- 12 a year, for the right side of each hip of a small walking robot.
- It carries the upper ends of two thigh links on the free-turning side of the hip pitch servo.
- Datum: pitch axis and the leg's centre plane.
- Idler disc: face 21.5 mm out, 16 mm diameter, four M2 threads on a 12 mm circle, centre recess 5 mm wide and 2.3 mm deep.
- Front bearing: on the pitch axis, inner ring's face 24.7 mm out.
- Rear bearing: 43 mm behind, 16 mm below, face 20.7 mm out.
- Both bearings: bore 4 mm, width 4 mm, on a 4 x 5 shoulder screw with M3 thread.
- Room: a servo's flank is 10.5 mm out beside the rear pivot. Screw heads reach 20.6 mm out up to 15 mm behind the axis. The rear link's cheek fills 21.5 to 23.5 mm out, 8.5 mm round its pivot.
- Swing: the part turns with the disc, its rear end 60 degrees up and 100 degrees down from where it stands. From 10.5 to 20.6 mm out, the servo block that it swings past reaches 35.1 mm from the axis.
- Load: 110 N at either bearing. The disc passes no torque.

The disc's face and the inner face of the rear link's cheek lie in the same plane, so the part has to step inward on its way to the rear pivot. Milling it from 6061-T6, from both sides, gives that step in one piece.

A 2.5 mm arm lies on the disc and runs straight back, 0.9 mm outside the screw heads. Its lower edge at the rear is 6 mm below the axis, 1.5 mm above the link's round end. There a lug starts 14.5 mm out, 4 mm from the servo. Below the arm it is 5.5 mm thick and passes 1.5 mm inside the link. The lug's front edge is 37 mm behind the axis and swings past the servo block with 1.9 mm to spare.

A 4.97 mm spigot centres the crank in the disc's recess. The M2 screws are countersunk, because the front bearing's ring begins 0.7 mm above the arm and a pan head is 1.6 mm high. Two reamed 2 mm holes on the same circle stay empty on a free disc.

At the front nose, 110 N x 2.7 mm over 11.8 mm³ gives 25 MPa.

CAD program (build123d, mm):

```python
"""Hip crank B. The origin is on the pitch axis, 14.5 mm out from the leg's centre plane; x runs rearward, y down, z outward."""

from math import atan2, cos, radians, sin, sqrt
from build123d import *

THICK = 2
CLEAR = {2: 2.2, 2.5: 2.7, 3: 3.2}
SINK = {2: 4.5, 3: 6.8}
SLIP = 0.03
SERVO_H = 35
HORN_H = 4
HORN_PCD = 12
HORN_WAY = 5
CASE_FACE = SERVO_H / 2
HORN_FACE = CASE_FACE + HORN_H
HORN_HOLES = [(HORN_PCD / 2 * cos(radians(a)), HORN_PCD / 2 * sin(radians(a))) for a in range(45, 360, 90)]
PIN_D = 2
PIN_HOLES = [(HORN_PCD / 2 * cos(radians(a)), HORN_PCD / 2 * sin(radians(a))) for a in range(0, 360, 90)]
HORN_PINS = PIN_HOLES[::2]
PIVOT_BORE = 4
PIVOT_W = 4
PIVOT_FLANGE = 1
PILOT = 1.4
FLANGE_GAP = 0.2  # takes up the fold's error: a bearing is bonded where its screw has put it
PIVOT_INSET = PIVOT_W - PIVOT_FLANGE - FLANGE_GAP
NOSE_D = 5.5
NOSE_H = 0.7
PIVOT_SPAN, PIVOT_DROP = 43, 16  # between a front and a rear pivot; the offset in height keeps a squat off dead centre
REAR_HALF = HORN_FACE + THICK
HORN_END = 9.5
REAR_SEAT = REAR_HALF - PIVOT_INSET
CRANK_IN, CRANK_T, CRANK_W, SPIGOT_H = 14.5, 2.5, 12, 2  # the lug passes between roll servo and drive link


def rounded(points, radius):
    """A polygon with round corners; a third number at a point is that corner's own radius."""
    corners = [p[:2] for p in points]
    if sum(a[0] * b[1] - a[1] * b[0] for a, b in zip(corners, corners[1:] + corners[:1])) < 0:
        corners.reverse()
    with BuildSketch() as shape:
        Polygon(*corners, align=None)
        for p in points:
            if r := p[2] if len(p) > 2 else radius:
                fillet(shape.vertices().sort_by_distance((*p[:2], 0))[0], r)
    return shape.sketch


def tangent(point, centre, radius, side):
    """Where a line from point touches a circle."""
    dx, dy = point[0] - centre[0], point[1] - centre[1]
    turn = atan2(dy, dx) + side * atan2(sqrt(dx * dx + dy * dy - radius * radius), radius)
    return centre[0] + radius * cos(turn), centre[1] + radius * sin(turn)


def holes(d, points):
    with BuildSketch() as pattern:
        with Locations(*points):
            Circle(d / 2)
    return pattern.sketch


def turned(points):
    """A solid of revolution about z, from (radius, z)."""
    with BuildPart() as solid:
        revolve(Plane.XZ * rounded(points, 0), Axis.Z)
    return solid.part


def axle_hole(depth):
    """From a nose's face downward: the pilot of a shoulder screw, and its M3 thread right through."""
    return turned([(0, 0), (PIVOT_BORE / 2, 0), (PIVOT_BORE / 2, -PILOT), (1.5, -PILOT), (1.5, -depth), (0, -depth)])


def sunk(d, depth):
    """A clearance hole from z = 0 downward, with the countersink of an ISO 10642 head."""
    r, rim = CLEAR[d] / 2, SINK[d] / 2
    return turned([(0, 0), (rim, 0), (r, r - rim), (r, -depth), (0, -depth)])


CRANK_PIVOT = (PIVOT_SPAN, -PIVOT_DROP)
CRANK_HORN, CRANK_LUG = HORN_FACE - CRANK_IN, REAR_SEAT - NOSE_H - CRANK_IN


def crank_arm():
    half = CRANK_W / 2
    root = (PIVOT_SPAN - half, half)
    upper = [tangent(root, (0, 0), HORN_END, 1), root]
    with BuildSketch() as arm:
        add(rounded([*upper, (PIVOT_SPAN + half, half, 4), (PIVOT_SPAN + half, -half), *((x, -y) for x, y in reversed(upper))], 0))
        Circle(HORN_END)
    return arm.sketch


def crank_lug():
    half = CRANK_W / 2
    return rounded([(PIVOT_SPAN - half, half, 0), (PIVOT_SPAN + half, half), (PIVOT_SPAN + half, -PIVOT_DROP - half), (PIVOT_SPAN - half, -PIVOT_DROP - half)], 4)


def make_hip_crank_a():
    """The mirror image of this part, for the driven side of the pitch servo; here x runs rearward, y up, z outward"""
    face, half = CRANK_HORN + CRANK_T, CRANK_W / 2
    with BuildPart() as crank:
        extrude(crank_lug(), amount=face)
        with Locations((PIVOT_SPAN, -half, CRANK_LUG)):
            Box(2 * CRANK_W, 2 * PIVOT_DROP, face, align=(Align.CENTER, Align.MAX, Align.MIN), mode=Mode.SUBTRACT)
        extrude(Plane.XY.offset(CRANK_HORN) * crank_arm(), amount=CRANK_T)
        extrude(Plane.XY.offset(CRANK_HORN) * holes(HORN_WAY - SLIP, [(0, 0)]), amount=-SPIGOT_H)
        for point, level in (((0, 0), face), (CRANK_PIVOT, CRANK_LUG)):
            extrude(Plane.XY.offset(level) * holes(NOSE_D, [point]), amount=NOSE_H)
            with Locations((*point, level + NOSE_H)):
                add(axle_hole(level + NOSE_H), mode=Mode.SUBTRACT)
        extrude(holes(PIN_D, HORN_PINS), amount=face, mode=Mode.SUBTRACT)
        with Locations(*((x, y, face) for x, y in HORN_HOLES)):
            add(sunk(2, CRANK_T), mode=Mode.SUBTRACT)
    return crank.part


with BuildPart() as crank:
    add(make_hip_crank_a())
    mirror(about=Plane.XZ, mode=Mode.REPLACE)

result = crank.part
```
